We need a lid for the left front arm of a folding drone that also serves as its landing leg. The ground is 32.7 mm below the lid's outer face, and the leg may take a sideways knock of 50 N.

All positions run from the arm's pivot. The arm tray's rim lies 2.9 mm behind the outer face. It is 12.4 mm wide and ends in a 23 mm round pod centred at 104.5 mm. It offers 1.8 mm sockets, 3 mm deep, at 17 and 80.5 mm, and two more at 106.6 mm, 8 mm either side, which open onto the motor's seat after 1.9 mm. The heads of the motor's screws stand 2.4 mm behind the outer face. A pilot for a 1.4 x 5 mm screw (head 2.7 x 1.16 mm) is at 53.5 mm.

The pivot is a 6 mm post with an 8.2 mm thrust collar, which ends 0.9 mm inside the outer face. The body shell's rim sweeps over the root 0.8 mm inside the outer face, reaching up to 22 mm along the arm when folded. Wires fill the tray, so keep the lid's inside open. Yearly need: 100,000.

Lid and leg are one ABS moulding, which avoids a joint where the knock bends hardest. The leg is about 6.5 x 11 mm at its root and tapers to about 5 x 6 mm. It leans no more than it tapers, so it still draws from the tool. A core 27 mm deep keeps its wall near 1.15 mm. At the root, 50 N x 32.7 mm over about 50 mm³ gives 33 MPa, which ABS bears but without much to spare. The corner there stays sharp along the rim, so it needs a test.

The face under the leg has to bear the knock too. Taken as a round plate held at the pod's rim, a plain 1.15 mm face with a sharp root would see about 1.7 x 1,635 N mm / (11.5 mm x (1.15 mm)²) = 180 MPa, and ABS yields near 45 MPa. So the face is 2.2 mm thick from 100 mm outward, which still clears the motor's screws by 0.2 mm. That alone would leave 50 MPa, so the leg's root also has a 2 mm blend on the side toward the pivot. The blend runs out along the leg's flanks, because the face has no room for it at the rim. Together they bring it to about 1.3 x 1,635 / (11.5 x 2.2²) = 38 MPa, which is near enough to yield that the test must cover the face as well. The leg's core starts 2.5 mm behind the outer face. From 1.5 mm, a 0.7 mm skin would shut it and it could not be moulded.

Near the pivot the face is sunk 1.0 mm, so the shell's rim passes with 0.2 mm to spare and the post's collar with 0.1 mm. The step back up is at 26 mm and slanted, roughly following the shell's edge when the arm is folded.

Four hexagonal pegs measure 2.0 mm over their corners and crush into the 1.8 mm sockets. They locate the lid while its one screw, sunk in a 1.8 mm well, pulls it down. The pod's rim is also cemented, because the leg's load enters there.

CAD program (CadQuery, mm):

```python
"""Front cover left."""

import math
import cadquery as cq

GROUND = 70
LIMB_WALL = 1.15
DRAFT = 1.0
FINE_DRAFT = 0.6
SMALL = dict(clear=1.6)
FRONT = dict(z=37.3, length=104.5, hand=1, step=26)
ARM_HALF = 6.2
POD_R = 11.5
POD_BLEND = 2.5
ARM_SEAM = -2.9
ARM_STEP, STEP_SLANT, ARM_SCREW, ARM_WELL, ARM_WELL_DEEP = 1.0, 0.93, 53.5, 3.1, 1.8
POST_D = 6
PIVOT_PLAY = 0.18
LEAD_IN = 0.3
SLEEVE_R = 4
PEG_D, PEG_INSET, POD_PEG, CRUSH = 1.8, 17, (2.1, 8), 0.2
MOTOR_SEAT = -4.8
LEG = dict(
    base=[(4, -3.6, 1.5), (10.6, -4.6, 1.5), (10, 6.5, 1.8), (4, 6.9, 1.5)],
    tip=[(5, 0.6, 1.2), (10, -0.4, 1.2), (9.6, 6.1, 1.6), (5, 6.4, 1.2)],
    cored=27, dimple=3, blend=2, face=2.2,
)  # leans no more than it tapers


def lean(height, draft=DRAFT):
    return abs(height) * math.tan(math.radians(draft))


def corners(points):
    """Each corner with the directions in which the outline comes and goes."""
    spots = [cq.Vector(p[0], p[1]) for p in points]
    return [
        (p, (p - spots[k - 1]).normalized(), (spots[(k + 1) % len(spots)] - p).normalized())
        for k, p in enumerate(spots)
    ]


def inset(points, by):
    """An anticlockwise outline drawn in, by one distance for each corner."""
    out = []
    for (p, a, b), (_, _, r), d in zip(corners(points), points, by):
        q = p + cq.Vector(-a.y - b.y, a.x + b.x) * (d / (1 + a.dot(b)))
        out.append((q.x, q.y, max(r - d, 0.25)))
    return out


def outline(points, x, z):
    """A wire round corners (x, y, radius)."""
    turns = []
    for (p, a, b), (_, _, r) in zip(corners(points), points):
        half = a.getAngle(b) / 2
        turns.append((
            p - a * (r * math.tan(half)),
            p + (b - a).normalized() * (r * (1 / math.cos(half) - 1)),
            p + b * (r * math.tan(half)),
        ))
    start = turns[0][0]
    wire = cq.Workplane("XY", origin=(x, 0, z)).moveTo(start.x, start.y)
    for turn, following in zip(turns, turns[1:] + turns[:1]):
        wire = wire.threePointArc(turn[1], turn[2]).lineTo(following[0].x, following[0].y)
    return wire.wire().val()


def pin(x, y, d, z0, z1, draft=FINE_DRAFT):
    """A round boss or hole, d across at z0, narrowing toward z1."""
    low, high = (d / 2, d / 2 - lean(z1 - z0) * draft / DRAFT)[:: 1 if z1 > z0 else -1]
    base = cq.Vector(x, y, min(z0, z1))
    if draft:
        return cq.Solid.makeCone(low, high, abs(z1 - z0), base)
    return cq.Solid.makeCylinder(d / 2, abs(z1 - z0), base)


def arm_plan(z, d):
    length, half, pod, blend = FRONT["length"], ARM_HALF - d, POD_R - d, POD_BLEND + d
    centre = cq.Vector(length - math.sqrt((pod + blend) ** 2 - (half + blend) ** 2), half + blend)
    toward = (cq.Vector(length, 0) - centre).normalized()
    middle = centre + (toward + cq.Vector(0, -1)).normalized() * blend
    end = centre + toward * blend
    return (
        cq.Workplane("XY", origin=(0, 0, z))
        .moveTo(0, -half)
        .lineTo(centre.x, -half)
        .threePointArc((middle.x, -middle.y), (end.x, -end.y))
        .threePointArc((length + pod, 0), (end.x, end.y))
        .threePointArc((middle.x, middle.y), (centre.x, half))
        .lineTo(0, half)
        .threePointArc((-half, 0), (0, -half))
        .wire()
        .val()
    )


def arm_pegs():
    """Two along the arm, and one each side of the leg."""
    length = FRONT["length"]
    return [
        (PEG_INSET, 0),
        (length - PEG_INSET - 7, 0),
        (length + POD_PEG[0], POD_PEG[1]),
        (length + POD_PEG[0], -POD_PEG[1]),
    ]


def arm_cover_body(d):
    """The lid of an arm, sunk by a slanted step toward the root, where it passes under the shell."""
    levels = [(ARM_SEAM, d), (-0.5 - 0.6 * d, d + 0.05), (-d, 0.5 + 0.6 * d)]
    lid = cq.Solid.makeLoft([arm_plan(z, by) for z, by in levels], True)
    step = FRONT["step"]
    profile = [(-30, 1), (-30, -ARM_STEP), (step, -ARM_STEP), (step + 1, 0), (step + 1, 1)]
    way = cq.Vector(FRONT["hand"] * STEP_SLANT, 1, 0)
    wire = cq.Wire.makePolygon(
        [cq.Vector(x + 0.5 * d, 0, z - d) - way * 10 for x, z in profile], close=True
    )
    return cq.Workplane(obj=lid).cut(cq.Workplane(obj=cq.Solid.extrudeLinear(wire, [], way * 20)))


def leg_section(z, d=0):
    share = z / (GROUND - FRONT["z"])
    points = [
        tuple(a + (b - a) * share for a, b in zip(*corner))
        for corner in zip(LEG["base"], LEG["tip"])
    ]
    by = d if isinstance(d, list) else [d] * len(points)
    return outline(inset(points, by), FRONT["length"], z)


def leg_face():
    """The thicker face that bears the leg, from just outside the motor wires to the rim."""
    start, end, half = FRONT["length"] - 4.5, FRONT["length"] + POD_R + 1, POD_R + 1
    bounds = (
        cq.Workplane("XZ")
        .polyline([(start, -LEG["face"]), (end, -LEG["face"]), (end, 0), (start - lean(LEG["face"]), 0)])
        .close()
        .extrude(half, both=True)
    )
    return arm_cover_body(LIMB_WALL / 2).intersect(bounds)


def peg(x, y, root, end):
    """A hexagon peg whose corners crush in a round hole."""
    across = PEG_D + CRUSH
    return (
        cq.Workplane("XY", origin=(x, y, root))
        .polygon(6, across)
        .workplane(offset=end + 0.3 - root)
        .polygon(6, across)
        .workplane(offset=-0.3)
        .polygon(6, across - 2 * 0.25 / math.cos(math.pi / 6))
        .loft(ruled=True)
    )


def make_front_cover_right():
    high = GROUND - FRONT["z"]
    piece = arm_cover_body(0).cut(arm_cover_body(LIMB_WALL))
    leg = cq.Solid.makeLoft([leg_section(-0.8), leg_section(high - 0.5), leg_section(high, 0.4)], True)
    piece = piece.union(cq.Workplane(obj=leg))

    # A dimple in the sole of the leg
    sole = cq.Face.makeFromWires(leg_section(high)).Center()
    piece = piece.cut(pin(sole.x, sole.y, LEG["dimple"], high, high - 0.2, 60))

    # A thicker face under the leg, and a blend at its root that runs out toward the rim
    blend = LEG["blend"]
    levels = [(-0.5, -blend), (0, -blend), (0.3 * blend, -0.3 * blend), (blend, 0.1)]
    root_blend = cq.Solid.makeLoft([leg_section(z, [d, 0.5, 0.5, d]) for z, d in levels], True)
    piece = piece.union(leg_face()).union(cq.Workplane(obj=root_blend))

    core = cq.Solid.makeLoft(
        [leg_section(-LEG["face"] - 0.3, LIMB_WALL), leg_section(LEG["cored"], LIMB_WALL)], True
    )
    piece = (
        piece.cut(cq.Workplane(obj=core))
        .union(pin(0, 0, 2 * SLEEVE_R, ARM_SEAM, -ARM_STEP - 0.5, -FINE_DRAFT))
        .cut(pin(0, 0, POST_D + PIVOT_PLAY + 0.05, ARM_SEAM, 0, 0))
        .cut(pin(0, 0, POST_D + PIVOT_PLAY + 2 * LEAD_IN, -ARM_STEP, -ARM_STEP - LEAD_IN, 45))
        .union(pin(ARM_SCREW, 0, ARM_WELL + 2, -0.5, ARM_SEAM))
        .cut(pin(ARM_SCREW, 0, ARM_WELL, -ARM_WELL_DEEP, 0.1, -FINE_DRAFT))
        .cut(pin(ARM_SCREW, 0, SMALL["clear"], ARM_SEAM, 0, 0))
    )

    # Hexagon pegs
    roots = (-ARM_STEP - 0.5, -0.5, -0.5, -0.5)
    ends = (ARM_SEAM - 2.6, ARM_SEAM - 2.6, MOTOR_SEAT, MOTOR_SEAT)
    for (x, y), root, end in zip(arm_pegs(), roots, ends):
        piece = piece.union(peg(x, y, root, end))
    return piece


part = make_front_cover_right()

result = part.mirror("XZ")
```
